When a robot's base axis overruns, something fixed under the turning column must push a loose stop block round a channel until the block meets a shoulder and crushes. This part does the pushing.

- It is held in the column's flat iron underside, 214 mm from the axis, where the iron is about 58 mm deep.
- It runs in a track 42 mm wide, whose floor lies 32 mm below that underside.
- The block's top is 1 mm below the underside, and the block reaches deeper than the track.
- Mean force during a crash: 58 kN sideways, from either direction; the first peak may be twice that.
- It must survive the crash, since only the block is renewed, and must never work loose or drop out.
- Oily dust; 1,500 a year.

The track allows just over 40 mm across, and I use it: a round pin of Ø40, 80 mm long. It stands out 30 mm, which clears the track's floor by 2 mm and meets the block over 29 mm.

The force acts about 15.5 mm below the column. Bending at the face is 58,000 × 15.5 / 6,283 = 143 MPa, and about 290 MPa in a double peak. Plain structural steel could bend there, so I take tempered 42CrMo4.

The other 50 mm sit in the column. The pin is ground 0.07 mm over the nominal bore for a heavy press fit, so no screw or head has to find room in the track. One diameter over the whole length makes it a simple job on the lathe and grinder, with 1 mm chamfers to start the press. Blackening is enough against rust in oily air.

The bore ends blind in the iron, and a plain pin leaves its air no way out: squeezed from 50 mm to the last 1 mm, it stands at about 50 bar and pushes back with some 6 kN, and harder still as the pin goes home. So the pin has a flat 0.5 mm deep along its whole length, turned toward the column's axis, where neither push lands. One pass of a milling cutter makes it. It is 9 mm wide and takes 7% off the area that grips.

The model, in build123d:

```python
"""Stop pin. z = 0 is the column's underside, and z points down, out of the column."""

from build123d import *

O = (0, 0)
STOP_PIN, PIN_TIGHT = (40, 50, 30), 0.07  # across, sunk, standing out; H7/u6
VENT_FLAT = 0.5  # its depth; it lets the air out of the blind bore


def plane_of(axis, level=0, at=O):
    u, v = at
    return {"z": Plane((u, v, level), (1, 0, 0), (0, 0, 1)), "y": Plane((u, level, v), (1, 0, 0), (0, -1, 0)), "x": Plane((level, u, v), (0, 1, 0), (1, 0, 0))}[axis]


def along(axis, way=1):
    return Vector(*(way * (axis == name) for name in "xyz"))


def drawn(outline, plane=Plane.XY):
    """The sketch of a polygon; a third number rounds that corner."""
    with BuildSketch(plane) as sketch:
        corners = [p[:2] for p in outline]
        area = sum(a[0] * b[1] - a[1] * b[0] for a, b in zip(corners, corners[1:] + corners[:1]))
        Polygon(*corners[::1 if area > 0 else -1], align=None)
        for u, v, *r in outline:
            if r and r[0]:
                fillet(sketch.vertices().sort_by_distance((u, v, 0))[0], r[0])
    return sketch.sketch


def spun(profile, axis="z", at=O, mode=Mode.ADD):
    """Revolves (radius, level) points about the axis."""
    plane = plane_of(axis, 0, at)
    seam = (plane.x_dir * 0.6 + plane.y_dir * 0.8)
    return revolve(drawn(profile, Plane(plane.origin, seam, seam.cross(along(axis)))), Axis(plane.origin, along(axis)), mode=mode)


def ring(bore_d, d, start, end, edge=0.3):
    r, outer = bore_d / 2, d / 2
    return [(r, start), (outer - edge, start), (outer, start + edge), (outer, end - edge), (outer - edge, end), (r, end)]


PIN_PROFILE = ring(0, STOP_PIN[0] + PIN_TIGHT, -STOP_PIN[1], STOP_PIN[2], 1)
profile = PIN_PROFILE

with BuildPart() as part:
    spun(profile)
    with Locations((0, (STOP_PIN[0] + PIN_TIGHT) / 2 - VENT_FLAT, 0)):  # y points toward the column's axis
        Box(STOP_PIN[0], STOP_PIN[0], 3 * STOP_PIN[1], align=(Align.CENTER, Align.MIN, Align.CENTER), mode=Mode.SUBTRACT)

result = part.part
```
